I need a retainer for the fixed bearings of a ball screw. A matched pair, 25 x 52 x 30 mm, sits in an aluminium plate with its outer rings standing 0.3 mm proud of the face. The retainer must clamp those rings and hold the screw against 2.5 kN of thrust outward.

The plate has four M6 threads, 16 deep, on a 65 mm circle. The shaft's lock nut, 38 mm across and 8 high, turns in the middle. A belt pulley follows: its 50 mm hub begins 9 mm from the bearing face, and its 99 mm flange 17 mm from it. Beside it, another plate begins 45 mm from the axis. The area is dry but not sealed from damp. Quantity: 80 a year.

The rings stand proud, so a flat washer is enough: it seats on them, stays 0.3 mm off the plate, and all the screw force goes into the clamping. No spigot has to be turned to a depth.

It is laser-cut from 6 mm S235, 78 mm across, and zinc-plated. The 45 mm bore clears the lock nut by 3.5 mm all round and leaves a 3.5 mm band on the 52 mm outer ring. It stays well outside the inner ring, which turns. Four 6.6 mm holes on the 65 mm circle take M6 screws; 2.5 kN of thrust is about 630 N each.

At 6 mm thick it ends 3 mm before the pulley's hub. The screw heads stand outside that hub, where there is room up to the flange. The outside radius of 39 mm keeps 6 mm from the neighbouring plate.

CAD program (FreeCAD, mm):

```python
"""Bearing cap."""

import math
import FreeCAD as App
import Part
from FreeCAD import Vector

CAP_D, CAP_PCD, BEARING_CAP_T, CAP_BORE = 78, 65, 6, 45
CLEAR = {3: 3.4, 4: 4.5, 5: 5.5, 6: 6.6, 8: 9, 12: 13.5, 16: 18, 20: 22}


def ring(pcd, angles, centre=(0, 0)):
    return [(centre[0] + pcd / 2 * math.cos(math.radians(a)), centre[1] + pcd / 2 * math.sin(math.radians(a))) for a in angles]


BEARING_CAP_SCREWS = ring(CAP_PCD, (45, 135, 225, 315))

cap = Part.makeCylinder(CAP_D / 2, BEARING_CAP_T)
cap = cap.cut(Part.makeCylinder(CAP_BORE / 2, BEARING_CAP_T))
for x, y in BEARING_CAP_SCREWS:
    cap = cap.cut(Part.makeCylinder(CLEAR[6] / 2, BEARING_CAP_T, Vector(x, y, 0)))

result = cap
Part.show(result)
```
